- Datum: end face of a shaft's nose, z = 0, z toward the motor.
- Keeps a floating cam and its thin bearing from sliding off that nose, without ever clamping them.
- Nose: Ø7.6, with an M3 thread 6 deep in its end.
- Cam: bore 8; front face at z = 1.1 when pushed fully back. Nominal end play to be 0.2. The other lengths in the chain vary by ±0.15 in all, and the play must never close.
- The bearing's inner ring ends flush with the cam's face and is about 32.5 across. Nothing may touch its cage, which starts at Ø34.4.
- The cam slides on this part by up to 0.2. Thrust toward it: allow 50 N.
- 7,300 rpm, in grease. 12 mm free ahead of z = 0.
- Yearly need: 500.

It has to seat on the shaft and leave the cam free, so one depth matters: the recess that drops over the nose. At 0.9 ±0.03 it puts the thrust face 0.2 ahead of the cam. With 0.15 from the other lengths, at least 0.02 of play remains.

- The recess is 7.65 across, 0.05 over the nose, which centres the disc.
- The disc is 32 across, enough to back the inner ring and stay off the cage. It is 1.2 thick, since the thrust is small and the part spins fast.
- A hub 12 across leaves 3.1 mm of metal in the middle, which an M3 x 8 screw clamps onto the nose.
- 7075-T6 keeps it light. It is turned and parted off, then held by its hub for the thrust face and recess. Hard anodising protects the face that the cam rubs on.

The model, in build123d:

```python
"""Cam retainer. Here z = 0 is the thrust face, which lies at z = 0.9 from the nose's end; z points toward the motor."""

from build123d import *

EDGE = 0.3
ROOT_R = 0.5  # turned inside corners
CLEARANCE = {3: 3.4, 4: 4.5, 5: 5.5}
CAM_BORE = 8
CAM_LIP_D = 32
RETAINER_T, RETAINER_HUB_D, RETAINER_HUB_T = 1.2, 12, 4
CAM_SCREW = 3
CAM_FLOAT = 0.2  # the cam is free by this all round the shaft's nose
NOSE_D = CAM_BORE - 2 * CAM_FLOAT
RETAINER_PILOT_D, RETAINER_PILOT_L = NOSE_D + 0.05, 0.9  # the retainer seats on the nose, and does not clamp the cam


def half_section(*corners):
    """Half of a turned section. A corner is (diameter, z), or (diameter, z, chamfer or fillet, size)."""
    with BuildSketch(Plane.XZ) as section:
        with BuildLine():
            Polyline([(d / 2, z) for d, z, *_ in corners], close=True)
        make_face()
        for d, z, finish, size in sorted((corner for corner in corners if len(corner) == 4), key=lambda corner: corner[3]):
            finish(section.vertices().sort_by_distance((d / 2, z))[0], size)
    return section.sketch


def cam_retainer_section():
    """z = 0 faces the cam and the flexible bearing's inner ring, and takes their thrust toward the output."""
    bore = CLEARANCE[CAM_SCREW]
    return half_section(
        (bore, -RETAINER_HUB_T), (RETAINER_HUB_D, -RETAINER_HUB_T, chamfer, EDGE), (RETAINER_HUB_D, -RETAINER_T, fillet, ROOT_R),
        (CAM_LIP_D, -RETAINER_T), (CAM_LIP_D, 0),
        (RETAINER_PILOT_D, 0), (RETAINER_PILOT_D, -RETAINER_PILOT_L), (bore, -RETAINER_PILOT_L))


with BuildPart() as retainer:
    revolve(cam_retainer_section(), Axis.Z)

result = retainer.part
```
